Joins a robot shoulder's first joint to its second. The axes cross at right angles; their crossing is the datum. x points outward, y to the rear.

- First joint's output: face at x = −72, turning about x; 20 mm pilot, 2 high, six M4 threads on a 40 circle, three 4 mm dowels on a 28 circle. The part reaches it through a 54 mm opening that ends at x = −67.5.
- Second module, axis y: seat at y = −30.5, ring 85 mm with a 54 spigot, six M3 screws on a 75 circle, one 3 mm dowel. Its 85 mm barrel runs rearward. The next link turns in front of y = −38.
- A 4 mm lead leaves the first output's centre toward the rear.
- A cover is screwed to the rim round the second module.
- Load: 47 N m steady, 117 peak, about either axis; arm and load weigh 122 N.
- The same piece, turned over, serves the other arm. 100 a year.

The link has to turn a corner in little room and stay stiff, as any give is multiplied along the arm. It's milled from one block of 7075; a bolted corner would add a joint where the load is highest.

A 50 mm hub passes the opening with 2 mm to spare. M4 screws run through its 28 mm length with sunk heads, and three dowels carry the twist. From it a web, 9 × 50 mm, leads forward to a 6 mm ring that holds the second module. With the arm straight out sideways the web is twisted by about 53 N m: 53,000 / (0.295 × 50 × 9²) = 44 MPa, far below the alloy's yield.

A thin ring would flex where the web meets it. So a 6 mm rib follows the barrel, 0.5 mm off it, as far as the ring's first two screws. A slot in the hub's rear lets the lead out. Dowel and cover holes are doubled, so that one piece fits both arms.

The part in CadQuery (millimetres):

```python
"""Shoulder link. From the web a rib follows the roll module's barrel to the ring's first two screws."""

import math
import cadquery as cq

PITCH = {2: 0.4, 2.5: 0.45, 3: 0.5, 4: 0.7, 5: 0.8, 6: 1, 8: 1.25, 26: 1.5}
CLEAR = {2: 2.4, 2.5: 2.9, 3: 3.4, 4: 4.5, 5: 5.5, 6: 6.6, 8: 9}
HEAD_BORE = {2.5: 5, 3: 6, 4: 7.5, 5: 9.5, 6: 11, 8: 14}
SHOULDER_X = 222
PITCH_FACE_X = 150
RING_D, RING_PCD = 85, 75
PILOT = 20
LINK_PCD = 40
RING_BORE = 54
MOUNT_ANGLES = (0, 45, 135, 180, 225, 315)
DOWEL_PCD = 28
DOWEL_ANGLES = (90, 150, 270)
RING_DOWEL_ANGLE = 112.5
RING_T = 6
RING_GAP = 1.5
LEAD_SLOT = 6
ROLL_FACE_Y = -38
LINK_HUB_D = 50
HUB_END_X = -44
WEB_T = 9
PILOT_DEPTH = 2.5
HOOD_ANGLES = (105, 120)
RIB_R, RIB_T, RIB_Y, RIB_ANGLE = 43, 6, (-34.5, -21.5), 48  # the shoulder link's rib round the roll module
BLEND_R = 4.2
EITHER_SIDE = (RING_DOWEL_ANGLE, RING_DOWEL_ANGLE + 180)  # a bracket that serves the left and the right arm


def polar(r, angle):
    return r * math.cos(math.radians(angle)), r * math.sin(math.radians(angle))


def ring_spots(angles):
    """Places on the ring's bolt circle; the angles count from straight down."""
    return [polar(RING_PCD / 2, a - 90) for a in angles]


def blind(d, full, core, depth):
    """A blind hole's cutter, its mouth at the origin and its top 1 mm above. It ends in the drill's point."""
    profile = [
        (0, 1),
        (d / 2, 1),
        (d / 2, -full),
        (core / 2, -full),
        (core / 2, -depth),
        (0, -depth - 0.3 * core),
    ]
    return cq.Workplane("XZ").polyline(profile).close().revolve(360, (0, 0, 0), (0, 1, 0)).val()


face_x = PITCH_FACE_X - SHOULDER_X
front, hub = ROLL_FACE_Y + RING_GAP, HUB_END_X - face_x
wing = [(HUB_END_X - WEB_T, LINK_HUB_D / 2), polar(RIB_R + RIB_T, 180 - RIB_ANGLE)]
rib = [(0, 0), *reversed(wing), *((x, -z) for x, z in wing)]

pitch_face = cq.Workplane("YZ", origin=(face_x, 0, 0))
hub_end = cq.Workplane("YZ", origin=(HUB_END_X, 0, 0))
ring_front = cq.Workplane("XZ", origin=(0, front, 0))
rib_front = cq.Workplane("XZ", origin=(0, RIB_Y[0], 0))

# hub and web
part = pitch_face.circle(LINK_HUB_D / 2).extrude(hub)
web = cq.Workplane("XY").box(WEB_T, -front, LINK_HUB_D, centered=(False, False, True))
part = part.union(web.translate((HUB_END_X - WEB_T, front, 0)))

# ring plate, with its inside corners rounded for the cutter
plate = (
    ring_front.circle(RING_D / 2).extrude(-RING_T)
    .union(ring_front.center(HUB_END_X / 2, 0).rect(-HUB_END_X, LINK_HUB_D).extrude(-RING_T))
    .edges("|Y").filter(lambda e: -40 < e.Center().x < -30)
    .fillet(BLEND_R)
)
part = part.union(plate)

# the rib's root in the plate
root_t = front + RING_T - RIB_Y[0]
root = (
    rib_front.circle(RING_D / 2).extrude(-root_t)
    .union(rib_front.polyline(rib).close().extrude(-root_t))
    .edges("|Y").filter(lambda e: -30 < e.Center().x < -10)
    .fillet(BLEND_R)
)
part = part.union(root)

# the rib round the roll module
rib_h = RIB_Y[1] - RIB_Y[0]
part = part.union(
    rib_front.polyline(rib).close().extrude(-rib_h)
    .cut(rib_front.circle(RIB_R).extrude(-rib_h))
)

# bore, screw and dowel holes where the module's front sits
part = (
    part.copyWorkplane(ring_front)
    .hole(RING_BORE, RING_T)
    .copyWorkplane(ring_front)
    .pushPoints(ring_spots(MOUNT_ANGLES))
    .cboreHole(CLEAR[3], HEAD_BORE[3], 3.2, RING_T)
    .copyWorkplane(ring_front)
    .pushPoints(ring_spots(EITHER_SIDE))
    .hole(3, RING_T)
)

# pilot, bore and screws of the pitch module's output
part = part.cut(pitch_face.circle(PILOT / 2).extrude(PILOT_DEPTH))
part = (
    part.copyWorkplane(hub_end)
    .hole(16, hub)
    .copyWorkplane(hub_end)
    .polarArray(LINK_PCD / 2, 30, 360, 6)
    .cboreHole(CLEAR[4], HEAD_BORE[4], 4.2, hub)
)

# reamed for the output's dowel pins
dowel = blind(4, 5, 3.8, 5.5)
for a in DOWEL_ANGLES:
    y, z = polar(DOWEL_PCD / 2, a)
    part = part.cut(dowel.moved(cq.Plane((face_x, y, z), normal=(-1, 0, 0)).location))

# slot for the leads
part = part.cut(
    cq.Workplane("XZ").center(HUB_END_X, 0).slot2D(26, LEAD_SLOT).extrude(-LINK_HUB_D)
)

# tapped holes for the hood, in the ring's rim
thread = blind(3, 7, 3 - PITCH[3], 7 + 3 * PITCH[3])
for a in [*HOOD_ANGLES, *(-a for a in HOOD_ANGLES)]:
    x, z = polar(1, a)
    spot = cq.Plane((x * RING_D / 2, front + RING_T / 2, z * RING_D / 2), normal=(x, 0, z))
    part = part.cut(thread.moved(spot.location))

result = part
```
